- Joins a robot's forearm to the bearing that carries it and to the reducer that turns it.
- Datum: front face of the bearing, on the roll axis.
- Bearing: bore 50; inner ring has eight M5 threads on a 61 mm circle. The fixed outer ring begins at 77 mm diameter, with its face at the datum too.
- Reducer output: 44 mm diameter, face 4 mm behind the datum, seven M5 threads and a 6 mm dowel hole on a 35 mm circle.
- Forearm: root face 13 mm ahead, recess 76 × 4 mm, eleven M4 screws and a 5 mm dowel hole on a 92 mm circle.
- Dowels: shouldered diamond pins. Their heads, 6 and 5 mm, enter the reducer and the forearm; their shanks, 5 and 4 mm, are pressed into this part.
- Housing round it: 105 mm bore.
- Collar on the forearm, turning with it: 100.1 mm bore, reaches back over this part to 9 mm ahead of the datum.
- An 18 mm shaft spins through the middle.
- A 4 mm setting pin comes in radially, 5 mm ahead.
- Peak loads: 350 N m bending, 98 N m torque.
- 400 a year.

Three bolt circles of 35, 61 and 92 mm nest inside each other, so one disc can serve all three neighbours. It is turned from 6061, which gets every centring diameter true to one axis; the holes follow on the mill.

At the back, a 50 mm pilot enters the bearing, and a 44 mm recess in it takes the reducer's output. In front, a 76 mm spigot, 3.5 mm high, centres the forearm. A 22 mm bore clears the shaft by 2 mm all round.

The disc is 99 mm across, 3 mm clear of the housing and 0.55 mm clear of the collar. It must not rub on the bearing's fixed ring, so only a 72 mm boss touches the inner ring and the rest stands 1 mm off.

Bending loads the hardest-worked bearing screw with 4 × 350 / (8 × 0.061) = 2.9 kN, which is below an M5's preload. The forearm's M4 threads run 12 mm deep, three diameters, because they are in aluminium.

The model, in FreeCAD:

```python
"""Forearm adapter. Joins the forearm to the roll bearing's inner ring and to the reducer's output.

z counts toward the forearm from the pilot's rear end; the datum, the bearing's front face, is at z = 7.
"""

import math
import FreeCAD as App
import Part
from FreeCAD import Vector

Y, Z = Vector(0, 1, 0), Vector(0, 0, 1)
ORIGIN = Vector(0, 0, 0)
CLEAR = {3: 3.4, 4: 4.5, 5: 5.5, 6: 6.6, 8: 9, 10: 11}  # clearance holes
SINK = {3: 6, 4: 8, 5: 10, 6: 11, 8: 14, 10: 18}  # their counterbores
FIT = 0.03  # a spigot or shaft is this much under its bore
LEAD = 0.5  # lead-in chamfer
JIG_POINT = 118  # the point of the twist drills that go through a jig


def polar(radius, angle):
    return radius * math.cos(math.radians(angle)), radius * math.sin(math.radians(angle))


def ring(at, circle, count, start=0.0, without=()):
    """Points on a bolt circle."""
    return [Vector(*polar(circle / 2, start + 360 * k / count), at) for k in range(count) if k not in without]


def turned(profile):
    """A profile of corners (radius, height), revolved about Z."""
    points = [Vector(r, 0, h) for r, h in profile]
    face = Part.Face(Part.makePolygon(points + points[:1]))
    return face.revolve(ORIGIN, Z, 360)


def drilled(way, points, d, depth, above=0):
    """Plain holes in the face that looks along way."""
    return [Part.makeCylinder(d / 2, depth + above, p + way * above, -way) for p in points]


def bolted(way, points, size, depth, sunk):
    """Clearance holes right through, counterbored."""
    return drilled(way, points, CLEAR[size], depth) + drilled(way, points, SINK[size], sunk)


def reamed(way, point, d, depth, spare=1.5, tip=140, above=0):
    """A blind reamed hole; the drill goes deeper than the reamer by spare, and tip is the angle of its point."""
    drill = d - 0.2
    solids = drilled(way, [point], d, depth, above)
    if spare:
        solids += drilled(way, [point], drill, depth + spare)
    height = drill / 2 / math.tan(math.radians(tip / 2))
    solids.append(Part.makeCone((drill if spare else d) / 2, 0, height, point - way * (depth + spare), -way))
    return solids


ZERO_PIN = 4  # at each axis's zero, a setting pin of this size passes through one link into the next

NOSE_PIN_Y = -186
ROLL_OUTPUT = dict(diameter=44, circle=35, face=-177)
ROLL_BEARING = dict(bore=50, race=77, diameter=105, width=15, inner=61, outer=95, seat=-166)  # inner, outer: bolt circles
ADAPTER = dict(diameter=99, back=-174, front=-194, spigot=76, circle=92, bore=22, boss=72)
ROOT_PIN_ANGLE = 255
ROOT_RECESS = 4
_seat, _ring, _front = (ADAPTER["back"] - y for y in (ROLL_OUTPUT["face"], ROLL_BEARING["seat"] - ROLL_BEARING["width"], ADAPTER["front"]))
_top, _spigot, _recess, _pilot = _front + ROOT_RECESS - 0.5, (ADAPTER["spigot"] - FIT) / 2, ROLL_OUTPUT["diameter"] / 2, (ROLL_BEARING["bore"] - FIT) / 2
ADAPTER_PROFILE = [(_recess + LEAD, 0), (_pilot - LEAD, 0), (_pilot, LEAD), (_pilot, _ring), (ADAPTER["boss"] / 2, _ring), (ADAPTER["boss"] / 2, _ring + 1), (ADAPTER["diameter"] / 2, _ring + 1),
                   (ADAPTER["diameter"] / 2, _front), (_spigot, _front), (_spigot, _top - LEAD), (_spigot - LEAD, _top),
                   (ADAPTER["bore"] / 2, _top), (ADAPTER["bore"] / 2, _seat), (_recess, _seat), (_recess, LEAD)]
ADAPTER_BOLTS = bolted(Z, ring(_top, ROLL_OUTPUT["circle"], 8, without=[0]), 5, _top - _seat, sunk=5.5)
ADAPTER_RING_BOLTS = bolted(Z, ring(_top, ROLL_BEARING["inner"], 8, 22.5), 5, _top - _ring, sunk=5.5)
ADAPTER_TAPS = drilled(Z, ring(_front, ADAPTER["circle"], 12, 90, without=[0]), 4, _front - _ring - 1)
ADAPTER_PINS = (drilled(Z, ring(_top, ROLL_OUTPUT["circle"], 1), 5, _top - _seat)
                + reamed(Z, ring(_front, ADAPTER["circle"], 1, ROOT_PIN_ANGLE)[0], 4, 7))
ADAPTER_ZERO = reamed(Y, Vector(0, ADAPTER["diameter"] / 2, ADAPTER["back"] - NOSE_PIN_Y), ZERO_PIN, 6, spare=0, tip=JIG_POINT, above=1)

adapter = turned(ADAPTER_PROFILE)
for holes in (ADAPTER_BOLTS, ADAPTER_RING_BOLTS, ADAPTER_TAPS, ADAPTER_PINS, ADAPTER_ZERO):
    adapter = adapter.cut(holes)

result = adapter.removeSplitter()
Part.show(result)
```
